Three upright tubes carry a drone's parachute deck. This part joins the top of one tube to the deck's underside. When the parachute is fired, the deck kicks down.

Measured from the tube's axis at the deck's underside, downward:
- Tube: aluminium, 16 mm outside, 14 mm inside. Its end is at 9 mm, and a 3 mm cross hole at 17 mm.
- Deck: 3 mm aluminium with four 3.4 mm holes on a 36 mm circle, at 45 degrees to the deck's radius. Two ribs on it leave 50 mm between them.
- Load for a sudden kick: 670 N along the tube and an estimated 24 N·m of bending.
- The joint must not slacken in service, and the tube must not turn.
- The deck is lowered on all three tubes at once, then fixed.
- Outdoors. 75 a year.

A flange for the deck and a clamp for the tube make an awkward shape to mill, so I print it in PA12.

The socket is 27 mm across, with a 16.3 mm bore that takes 28 mm of tube. A countersunk mouth guides the three tubes in together. A slit and two ears with M3 screws then pinch the tube; hexagonal pockets hold the nuts. A hole for a cross pin keeps the tube from turning or pulling out. The nylon creeps under the pinch screws, so the pin must fit tightly in the head too: in a 3.4 mm clearance hole, a 3 mm pin has 0.4 mm of play. The head's hole is therefore only a 2.8 mm pilot. Once the deck is down and the tube is pinched, a 3 mm drill goes right through head and tube, so that a spring pin grips both. It is a long drill, which keeps its chuck clear of the deck. I ask the tube's designer to leave out the cross hole at this end: the drill would meet a ready one a little off and cut it oval. The pinch screws are tightened again a day later.

The flange is 46 mm across and 6 mm thick, and fits between the ribs. Nylon creeps under a bolt head, so its four holes are 5.3 mm wide, for steel sleeves that carry the bolts' clamping. Each sleeve needs a head under the flange, 7.5 mm across and 1 mm thick: an M3 nut is only 5.5 mm across flats and would pull into the hole. On the 36 mm circle the bolts are 25.5 mm apart, so 24 N·m pulls 24,000 / (2 × 25.5) = 470 N on each of two.

The model, in FreeCAD:

```python
"""Post head, drawn upside down: z = 0 is at the deck's underside, and z runs down the tube."""

import math
import FreeCAD as App
import Part
from FreeCAD import Vector

M3_CLEAR = 3.4
POST_D, SOCKET_D, SOCKET_H = 16, 27, 37
POST_GRIP = 28
SOCKET_BORE = POST_D + 0.3
POST_LEAD_IN = 1.5
POST_PIN_Z = 8
POST_PIN_PILOT = 2.8  # drilled out to 3 mm through head and tube together, once the tube is pinched
LIMITER_D = 5
EAR_W, EAR_T, EAR_H, EAR_SCREW = 42, 11, 13, 15.5
NUT_TRAP, NUT_TRAP_DEPTH = 5.8, 1.8  # holds an ISO 10511 M3 nut against turning
HEAD_FLANGE_D, HEAD_FLANGE_T, HEAD_SCREW_R = 46, 6, 18
LIMITER_HOLE = LIMITER_D + 0.3


def polar(r, angle):
    a = math.radians(angle)
    return r * math.cos(a), r * math.sin(a)


def ring_of(r, angles):
    return [polar(r, a) for a in angles]


HEAD_SCREWS = ring_of(HEAD_SCREW_R, (45, 135, 225, 315))
POST_PIN_PLACE = Vector(0, -SOCKET_D, SOCKET_H - POST_GRIP + POST_PIN_Z)


def post_socket(sunk):
    """The slit socket that grips a post, standing on z = 0 and reaching down by sunk."""
    socket = Part.makeCylinder(SOCKET_D / 2, SOCKET_H + sunk, Vector(0, 0, -sunk))

    ear_z = SOCKET_H - EAR_H
    ears = Part.makeBox(EAR_W, EAR_T, EAR_H, Vector(-EAR_W / 2, -EAR_T / 2, ear_z))
    ears = ears.makeFillet(2, [e for e in ears.Edges if e.BoundBox.ZLength > EAR_H / 2])
    collar = Part.makeCylinder(SOCKET_D / 2 + 0.5, EAR_H, Vector(0, 0, ear_z))
    socket = socket.fuse(collar).fuse(ears).removeSplitter()

    bore = Part.makeCylinder(SOCKET_BORE / 2, POST_GRIP, Vector(0, 0, SOCKET_H - POST_GRIP))
    lead_in = Part.makeCone(SOCKET_BORE / 2, SOCKET_BORE / 2 + POST_LEAD_IN, POST_LEAD_IN,
                            Vector(0, 0, SOCKET_H - POST_LEAD_IN))
    slit = Part.makeBox(EAR_W + 2, 1.5, POST_GRIP - 4,
                        Vector(-EAR_W / 2 - 1, -0.75, SOCKET_H - POST_GRIP + 4))
    socket = socket.cut(bore).cut(lead_in).cut(slit)

    screw_z = SOCKET_H - EAR_H / 2
    nut_r = NUT_TRAP / 2 / math.cos(math.radians(30))
    for x in (-EAR_SCREW, EAR_SCREW):
        for y in (-1, 1):
            seat = Part.makeCylinder(4, 10, Vector(x, y * EAR_T / 2, screw_z), Vector(0, y, 0))
            socket = socket.cut(seat)
        screw = Part.makeCylinder(M3_CLEAR / 2, EAR_T + 20,
                                  Vector(x, -EAR_T / 2 - 10, screw_z), Vector(0, 1, 0))
        corners = [Vector(x + cx, EAR_T / 2, screw_z + cz)
                   for cx, cz in ring_of(nut_r, range(0, 360, 60))]
        hexagon = Part.Face(Part.makePolygon(corners + corners[:1]))
        nut_trap = hexagon.extrude(Vector(0, -NUT_TRAP_DEPTH, 0))
        socket = socket.cut(screw).cut(nut_trap)

    pin = Part.makeCylinder(POST_PIN_PILOT / 2, 2 * SOCKET_D, POST_PIN_PLACE, Vector(0, 1, 0))
    return socket.cut(pin).removeSplitter()


socket = post_socket(0)
head = Part.makeCylinder(HEAD_FLANGE_D / 2, HEAD_FLANGE_T)
head = head.fuse(socket).removeSplitter()
for x, y in HEAD_SCREWS:
    head = head.cut(Part.makeCylinder(LIMITER_HOLE / 2, HEAD_FLANGE_T + 2, Vector(x, y, -1)))

result = head.removeSplitter()
Part.show(result)
```
